This is the floor inside the cabinet of a laboratory machine, 300 a year. It lies on three tubes, each 40 mm wide, that run front to back at the middle and 540 mm to either side; the frame's front and rear tubes leave 697.5 mm between them. Each bearing tube has M4 threads 188.5 and 608.5 mm from the rear tube's face.

It carries a 3 kg power supply, held from below by four M4 screws on an 87 x 238 mm pattern, and four switchgear units of up to 0.55 kg. Each of those has two M4 screws 110 mm apart, put in from above, and no nut can be reached underneath. Two waste bins, 300 x 220 mm and up to 5 kg each, stand between the tubes and are slid out to the front.

Bins must slide over it and switchgear must screw to it, so a flat sheet without ribs is best. I use 2 mm DC01, laser cut to 693.5 x 1,200 mm, which leaves 2 mm to the frame's front and rear tubes.

The worst bin stands near the middle of a 500 mm clear span. Over a 300 mm strip its 50 N bend the sheet by about 3 mm, which does a bin no harm.

The switchgear's eight holes are tapped M4 in the sheet itself, because no nut can be reached. The supply's four are plain clearance holes, as its screws come from below. Six slots for the tubes' screws have 1.5 mm of play across the machine, since laser-cut sheet and welded frame will not agree exactly over more than a metre.

CAD program (CadQuery, mm):

```python
"""Cabinet floor. x runs from the rear to the front, y from left to right with 0 at the middle tube, z up from the ground.
The rear tube's face, from which the tubes' threads are measured, is at x = 41.5; the sheet's underside is at z = 106.5."""

import cadquery as cq

CLEAR = {4: 4.5}
SLOT_PLAY = 1.5  # of the screws in sheets that span the machine: over that width, laser and jig differ by up to 0.8

SKIN = 2
CABINET_BOTTOM = 65
TUBE = 40
STEEL = 1.5
CAB_REAR, CAB_FRONT = STEEL, 779
FLOOR_TUBES = [-540, 0, 540]
FLOOR_Z = CABINET_BOTTOM + STEEL + TUBE
SUPPLY_AT, GEAR_Y = (60, -590), -420  # supply, safety relay, contactors and brake chopper stand under the shelf, out of the way of spills
FLOOR_SCREWS = [(x, y) for x in (230, 650) for y in FLOOR_TUBES]
SUPPLY_SCREWS = [(SUPPLY_AT[0] + x, SUPPLY_AT[1] + y) for x in (20, 107) for y in (20, 258)]

x0, x1 = CAB_REAR + TUBE + 2, CAB_FRONT - TUBE - 2

floor = (
    cq.Workplane("XY", origin=(0, 0, FLOOR_Z))
    .moveTo((x0 + x1) / 2, 0)
    .rect(x1 - x0, 1200)
    .extrude(SKIN)
    .edges("|Z")
    .fillet(5)
    # Clearance slots along y, short enough for the heads to cover them.
    .pushPoints(FLOOR_SCREWS)
    .slot2D(SLOT_PLAY + CLEAR[4], CLEAR[4], 90)
    .cutBlind(SKIN)
    # Clearance holes for the supply's screws
    .pushPoints(SUPPLY_SCREWS)
    .circle(CLEAR[4] / 2)
    .cutBlind(SKIN)
    # M4 threads for the switchgear, two for each of the four devices
    .center(435, GEAR_Y)
    .rarray(110, 2 * 55, 4, 2)
    .circle(4 / 2)
    .cutBlind(SKIN)
)

result = floor
```
